This is the rear shell of a rotary evaporator's drive head, with the handle that moves the head. 3,000 a year.

Datum: z along the glass tube toward the flask (downhill), x toward the column, y up; the pivot's axis is y = z = 0.

- Motor plate: underside at z = 27, 4.2 mm holes at (-56, ±18) and (-83, 0). Its M4 spacer ends at (11, 120, -53).
- Front cover: seam at z = 32, corners (62, 143), (-42, 143), (-42, 37), (-114, 18), (-114, -18), (0, -55), (62, -31), radii 8, 8, 10, 7, 7, 50, 15. Its tongue lies 1.4 mm inside, down to z = 30.6. A second tongue, 43.5 mm wide and 2.3 mm thick, centred on x = 60.75 and y = 0, shuts the pivot's port down to z = 21.25.
- Cover screws at (-27, 127) and (48, 127) are driven from behind.
- A 68 mm threaded nose passes out behind; its nut starts at z = -59.5.
- The 40 mm pivot leaves toward +x; the shell must come off past it.
- Clamp face: x = 63.
- Motor: 42 mm, at (22, 71), back to z = -43.
- Solvent may drip inside at z = -54.
- Hand load: 150 N at x = -102, z = -30.
- Acetone splashes.

One moulding gives both the shell and the handle. I use flame-retardant PBT-GF30 because a motor runs inside and acetone would dissolve ABS. Walls are 2.5 mm, with 0.8° of draft along the tube's axis.

The handle is a hollow 22 x 33 mm box, about 44 mm from the body, so a hand fits between. At its root the load gives 150 N x 54 mm / 1,750 mm³ = 4.6 MPa. The 3 mm shelf there lies against the motor plate and is screwed through it; that joint is still to be tested at 150 N.

The pivot's port is a slot, open to the rim, so the shell slides off with the head still mounted. It widens from 41.5 mm at the pivot's axis to 43.9 mm at z = 21.25 and 45.1 mm at the rim, so the cover's 43.5 mm tongue fits in. A 69 mm hole passes the threaded nose, and a boss meets the spacer. Two 8 mm holes let a driver reach the cover's screws.

The rim is rebated for the cover's tongue with 0.2 mm of side gap. Dripped solvent runs downhill to a 4 mm drain in the underside at z = 14.

CAD program (build123d, mm):

```python
"""Head housing."""

from math import radians, tan
from build123d import *

CUT = Mode.SUBTRACT
WALL = 2.5
BODY_PLAN = [(59, 137, 8), (-37, 137, 8), (-37, 29, 4), (17, -43.8, -33.2, -33.3), (59, -27.5, 14)]
FLANGE_PLAN = [(62, 143, 8), (-42, 143, 8), (-42, 37, 10), (-114, 18, 7), (-114, -18, 7), (0, -55, 50), (62, -31, 15)]
HOUSING_END = -57
SHELF_Z = 24
SEAM_Z = 32
HANDLE_X = -102
HANDLE_SIZE = (22, 33)
HANDLE_END = -75
GROOVES = 8
GROOVE_PITCH = 9.5
PLATE_Z = 27
ARM_SCREWS, TOP_SCREWS, POST_AT, POST_L = [(-56, -18), (-56, 18), (-83, 0)], [(-27, 127), (48, 127)], (11, 120), 80
UNION_THREAD = 68
WEEP_D = 4
PIVOT_D = 40


def outline(points, grow=0):
    """A face through points (x, y); (x, y, r) rounds a corner, (x, y, xm, ym) arrives by an arc."""
    face = Face(Wire([Edge.make_three_point_arc(a[:2], b[2:], b[:2]) if len(b) == 4 else Edge.make_line(a[:2], b[:2])
                      for a, b in zip(points, [*points[1:], points[0]])]))
    for x, y, r in (p for p in points if len(p) == 3):
        face = face.fillet_2d(r, [face.vertices().sort_by_distance((x, y, 0))[0]])
    face = Face(face.outer_wire().offset_2d(grow)) if grow else face
    return face if face.normal_at().Z > 0 else -face


def both_sides(points):
    return [*points, *((-p[0], *p[1:]) for p in reversed(points))]


def rod(d, z0, z1, at=(0, 0), draft=0):
    """A round pin from z0 to z1, which narrows by draft on its way."""
    plane, r, length = Plane((*at, z0), z_dir=(0, 0, z1 - z0)), d / 2, abs(z1 - z0)
    return Solid.make_cone(r, r - length * tan(radians(draft)), length, plane) if draft else Solid.make_cylinder(r, length, plane)


def slab(face, z0, z1, draft=0):
    """A face drawn out from z0 to z1, which narrows by draft on its way."""
    way = (0, 0, abs(z1 - z0))
    solid = Solid.extrude_taper(face, way, draft) if draft else Solid.extrude(face, way)
    return Pos(0, 0, z0) * (solid if z1 > z0 else solid.mirror(Plane.XY))


def oblong(x, y, w, h, r=0):
    return outline([(x + i * w / 2, y + j * h / 2, *([r] if r else [])) for i, j in ((1, 1), (-1, 1), (-1, -1), (1, -1))])


def facing(x, y, z, way):
    """The place of a screw or hole whose head looks that way."""
    return Plane((x, y, z), z_dir=way).location


FRONT = (0, -1, 0)


def housing_body(inset):
    with BuildPart() as body:
        for plan, end in ((outline(BODY_PLAN, -inset), HOUSING_END),
                          (oblong(HANDLE_X, 0, *(size - 2 * inset for size in HANDLE_SIZE), 6.5 - inset), HANDLE_END)):
            part = slab(plan, PLATE_Z, end + inset, 0.8)
            add(part.fillet(3.5 - inset, part.faces().sort_by(Axis.Z)[0].edges()))
        add(slab(outline(FLANGE_PLAN, -inset), SEAM_Z, SHELF_Z + inset * (PLATE_Z - SHELF_Z) / WALL, 2))
        if not inset:
            add(slab(outline(BODY_PLAN, 2), SHELF_Z, SHELF_Z - 6, 20))
    return body.part


HOUSING_LIP = slab(outline(FLANGE_PLAN, -1.2), SEAM_Z, SEAM_Z - 1.8)
PORT_R = PIVOT_D / 2 + 0.75  # the pivot's port is open to the rim, so that the housing comes off past it; a tongue of the cover shuts it
HOUSING_PORT = Plane.YZ * slab(outline([(PORT_R + 1.8, SEAM_Z), (-PORT_R - 1.8, SEAM_Z), (-PORT_R, 0), (PORT_R, 0, 0, -PORT_R)]), 52, 70)
HOUSING_DRAIN = facing(0, -48, 14, FRONT)
drilled = True

with BuildPart() as housing:
    add(housing_body(0))
    add([housing_body(WALL), HOUSING_LIP], mode=CUT)
    add(rod(10, HOUSING_END + 1, PLATE_Z - POST_L, POST_AT))
    add([rod(UNION_THREAD + 1, HOUSING_END, HOUSING_END + WALL), rod(4.8, HOUSING_END, 0, POST_AT), HOUSING_PORT], mode=CUT)
    add([rod(4, SHELF_Z, PLATE_Z, at) for at in ARM_SCREWS], mode=CUT)
    add([rod(8, HOUSING_END, HOUSING_END + WALL + 0.5, at) for at in TOP_SCREWS], mode=CUT)  # a driver's way to the cover's screws
    if drilled:
        add(HOUSING_DRAIN * rod(WEEP_D, 0, -6), mode=CUT)
    with Locations(Pos(11, BODY_PLAN[0][1], PLATE_Z) * Rot(-0.8, 0, 0)), GridLocations(GROOVE_PITCH, 0, GROOVES, 1):
        add(Plane.XZ * slab(outline(both_sides([(1.2, -10), (2, -90)])), 0.9, -3), mode=CUT)  # the grooves widen with the draft

result = housing.part
```
